The rider's hand may come down on a control unit with 200 N. The unit stands on a 2.2 mm plastic flange that cannot take this alone, so we need a stiffener beneath it.

All distances are from the unit's centre, outboard positive. The unit has four M4 screws, at ±22 mm outboard and ±28 mm lengthwise. The flange's underside is flat from -33 to 210 mm. A metal support, 27 mm wide, runs outboard beneath it from 45 to 200 mm, and an M6 screw at 150 mm ties flange and support together. Your piece goes between the two; the support's height can be set to suit. The same piece should serve both sides of the cockpit. Keep it light. 20 a year.

The unit stands inboard of its support, so the stiffener works as a lever: it rests on the support's inner end, 45 mm out, and the M6 screw holds down its tail. A flat plate does this. It is 2.5 mm 6061-T6, laser cut and anodised.

It runs from -32 to 195 mm and tapers from 220 mm wide under the unit to 60 mm at the tip, as the bending falls off toward the screw. A 70 mm port saves 26 g. Beside the port, 200 N on the unit leaves 5.6 N m on 70 mm³, about 80 MPa against some 240 MPa yield. A hard sideways pull on a tall control is to be tested.

Bonding it to the flange spreads the load further. The outline is symmetrical about its long axis, so the plate fits left and right.

The part in build123d (millimetres):

```python
"""Console plate. Between the tub's flange and the front outrigger, it takes a hand's force on stick or stop button into the frame."""

from build123d import *

STATIONS = {"front left": (1, -1, 1, 87), "front right": (-1, -1, -1, 66), "rear right": (-1, 1, 1, 8), "rear left": (1, 1, -1, 33)}
CORNERS = [(sx, sy) for sx, sy, _, _ in STATIONS.values()]
M4_HOLE = 4.5
M6_HOLE = 6.6
RAIL_W = 40
RAIL_X = 250
OUTRIGGER_SCREW = 50
OUTRIGGERS = {"front": (56, 325), "rear": (464, 245)}  # the metal supports: place lengthwise, and reach outboard from the frame's rail
TRIM_ROUND = 10  # the plate's outer corners
CONSOLE_X = 395
CONSOLE_SCREWS = (22, 28)
CONSOLE_T, CONSOLE_PLATE, CONSOLE_PORT = 2.5, ((-32, 110), (195, 30)), (85, 70)  # from the unit outboard: reach and half length, place and diameter


def four(x, y):
    return [(sx * x, sy * y) for sx, sy in CORNERS]


def outline(points, radius=0):
    with BuildSketch(mode=Mode.PRIVATE) as sketch:
        Polygon(*points, align=None)
        if radius:
            fillet(sketch.vertices(), radius)
    return sketch.sketch


def plate(sketch, thickness):
    """A flat piece about its middle plane, so that it can be turned over for the other hand."""
    with BuildPart() as part:
        extrude(sketch, amount=thickness / 2, both=True)
    return part.part


CABIN_SCREWS = [(side * (RAIL_X + RAIL_W / 2 + reach - OUTRIGGER_SCREW), y) for y, reach in OUTRIGGERS.values() for side in (1, -1)]

with BuildSketch() as sketch:
    add(outline([*((x, -y) for x, y in CONSOLE_PLATE), *CONSOLE_PLATE[::-1]], TRIM_ROUND))
    with Locations((CONSOLE_PORT[0], 0)):
        Circle(CONSOLE_PORT[1] / 2, mode=Mode.SUBTRACT)
    with Locations(*four(*CONSOLE_SCREWS)):
        Circle(M4_HOLE / 2, mode=Mode.SUBTRACT)
    with Locations((CABIN_SCREWS[0][0] - CONSOLE_X, 0)):
        Circle(M6_HOLE / 2, mode=Mode.SUBTRACT)

result = plate(sketch.sketch, CONSOLE_T)
```
